The shoulder hub of a robot's link has a round access opening through which its drive screws are tightened, and this cover keeps dust and fingers out of it. The opening is 256 mm across in a machined rim 288 mm across, with four M6 threads evenly spaced on a 270 mm circle. The cover carries no working load, swings with the link indoors, and comes off only for service; 1,500 are made a year.

Nothing presses on this cover, so a flat disc is enough. It is laser-cut from 3 mm aluminium sheet, which stays flat between four screws and needs no forming tool. Powder coating protects the face.

The 282 mm diameter overlaps the opening by 13 mm all round and stays 3 mm inside the rim's outer edge, so no lip stands out to catch a cable. The 10 mm screw heads also sit fully on the sheet, 1 mm inside its edge.

The four holes are 6.6 mm, which lets the disc settle on the threads without a locating spigot. There is no gasket groove, because the opening holds only screws and no oil.

CAD program (build123d, mm):

```python
"""Foot cover."""

import math
from typing import NamedTuple
from build123d import *

PITCH = {3: 0.5, 4: 0.7, 5: 0.8, 6: 1, 8: 1.25, 10: 1.5, 12: 1.75, 14: 1.5, 16: 2, 18: 1.5, 24: 3}  # ISO 261
CLEAR = {3: 3.4, 4: 4.5, 5: 5.5, 6: 6.6, 8: 9, 10: 11, 12: 13.5, 16: 17.5, 24: 25}  # ISO 273
FOOT_ROOM = 256
X, Y, Z = Vector(1, 0, 0), Vector(0, 1, 0), Vector(0, 0, 1)
CUT = Mode.SUBTRACT


def polar(r, angle):
    return r * math.cos(math.radians(angle)), r * math.sin(math.radians(angle))


def on(way, x=0, y=0, z=0):
    """The plane through a point that looks along a way."""
    return Plane((x, y, z), x_dir=Y if abs(way.X) > 0.99 else X - way * way.X, z_dir=way)


def ring(plane, pcd, angles):
    """Points on a pitch circle: at the angles given, or so many evenly, half a step off the plane's x."""
    angles = [(k + 0.5) * 360 / angles for k in range(angles)] if isinstance(angles, int) else angles
    return [plane.from_local_coords(polar(pcd / 2, a)) for a in angles]


def outline(points):
    """A face through points (x, y) or (x, y, corner radius)."""
    at, corners = [Vector(p[0], p[1]) for p in points], []
    for k, p in enumerate(points):
        back, ahead = (at[k - 1] - at[k]).normalized(), (at[(k + 1) % len(at)] - at[k]).normalized()
        r, half = p[2] if len(p) > 2 else 0, math.radians(back.get_angle(ahead)) / 2
        corners.append([at[k] + back * r / math.tan(half), at[k] + (back + ahead).normalized() * r * (1 / math.sin(half) - 1), at[k] + ahead * r / math.tan(half)] if r else [at[k]])
    edges = []
    for here, there in zip(corners, corners[1:] + corners[:1]):
        edges += [Edge.make_three_point_arc(*here)] if len(here) > 1 else []
        edges += [Edge.make_line(here[-1], there[0])] if (here[-1] - there[0]).length > 1e-6 else []
    return Face(Wire(edges))


def rectangle(x0, y0, x1, y1, r=0):
    return outline([(x0, y0, r), (x1, y0, r), (x1, y1, r), (x0, y1, r)])


def hull(*circles):
    """The face inside a band round circles (x, y, radius), listed anticlockwise."""
    normals = [math.atan2(b[1] - a[1], b[0] - a[0]) - math.acos((a[2] - b[2]) / math.dist(a[:2], b[:2])) for a, b in zip(circles, circles[1:] + circles[:1])]
    rim = lambda c, t: Vector(c[0] + c[2] * math.cos(t), c[1] + c[2] * math.sin(t))
    edges = []
    for k, c in enumerate(circles):
        start, end = normals[k - 1], normals[k]
        edges += [Edge.make_three_point_arc(rim(c, start), rim(c, start + (end - start) % math.tau / 2), rim(c, end)), Edge.make_line(rim(c, end), rim(circles[(k + 1) % len(circles)], end))]
    return Face(Wire(edges))


def slab(face, plane, start, end, mode=Mode.ADD, taper=0):
    """Extrudes a face from one height over the plane to another."""
    return extrude(plane.offset(start) * face, abs(end - start), dir=plane.z_dir * math.copysign(1, end - start), mode=mode, taper=taper)


def drill_depth(cut):
    return cut.drilled or cut.depth + (2 * PITCH[cut.d] if cut.kind == "tap" else 1 if cut.kind == "ream" else 0)


def drill_size(cut):
    return round(cut.d - (PITCH[cut.d] if cut.kind == "tap" else 0.2 if cut.kind == "ream" else 0), 2)


def machine(cuts):
    """Takes the machined features out of the part that is being built."""
    for c in cuts.values():
        r, low, point = c.d / 2, -c.depth, 1 / math.tan(math.radians(c.point / 2))
        if c.kind == "pocket":
            tool = Solid.extrude(Pos(0, 0, low) * hull(*c.circles), Z * (c.depth + c.top))
        else:
            core = drill_size(c) / 2
            floor = [(0, -drill_depth(c) - core * point), (core, -drill_depth(c))] + [(core, low), (r, low)] * (c.kind != "hole") if c.kind in ("hole", "tap", "ream") else [(0, low), (r, low)]
            mouth = [(r, -c.lead / math.tan(math.radians(c.slope))), (r + c.lead, 0), (0, 0)] if c.lead else [(r, c.top), (0, c.top)]
            tool = Solid.revolve(Plane.XZ * outline(list(dict.fromkeys(floor + mouth))), 360, Axis.Z)
        add([tool.moved(on(c.way, *p).location) for p in c.at], mode=CUT)


class Leg(NamedTuple):
    """A flat of a sheet piece; y runs from the bend before it to the bend after it. bend: that one's angle, and its ends in x."""
    points: list
    holes: list = []
    windows: list = []
    bend: tuple = ()


class Sheet(NamedTuple):
    thick: float
    legs: list
    radius: float = 0
    cuts: dict = {}


def leg_length(leg):
    return max(p[1] for p in leg.points)


def leg_face(leg):
    plain = outline(leg.points) if len(leg.points) > 1 else Face(Wire.make_circle(leg.points[0][0] / 2))
    openings = [Pos(x, y) * Face(Wire.make_circle(d / 2)) for x, y, d in leg.holes] + [outline(w) for w in leg.windows]
    return plain.cut(*openings).face() if openings else plain


def hub_cover(room):
    return Sheet(3, [Leg([(room + 26, 0)], [(p.X, p.Y, CLEAR[6]) for p in ring(Plane.XY, room + 14, 4)])])


FOOT_COVER = hub_cover(FOOT_ROOM)
s = FOOT_COVER

plane = Plane.XY
with BuildPart() as p:
    for leg in s.legs:
        slab(leg_face(leg), plane, 0, s.thick)
        if leg.bend:
            angle, left, right = leg.bend
            edge = plane.from_local_coords((0, leg_length(leg)))
            hinge = Axis(edge + plane.z_dir * (s.thick + s.radius if angle > 0 else -s.radius), plane.x_dir * math.copysign(1, angle))
            revolve(Plane(edge, plane.x_dir, -plane.y_dir) * rectangle(left, 0, right, s.thick), hinge, abs(angle))
            plane = Plane(Vertex(edge).rotate(hinge, abs(angle)).center(), plane.x_dir, plane.z_dir.rotate(Axis((0, 0, 0), hinge.direction), abs(angle)))
    machine(s.cuts)

result = p.part
```
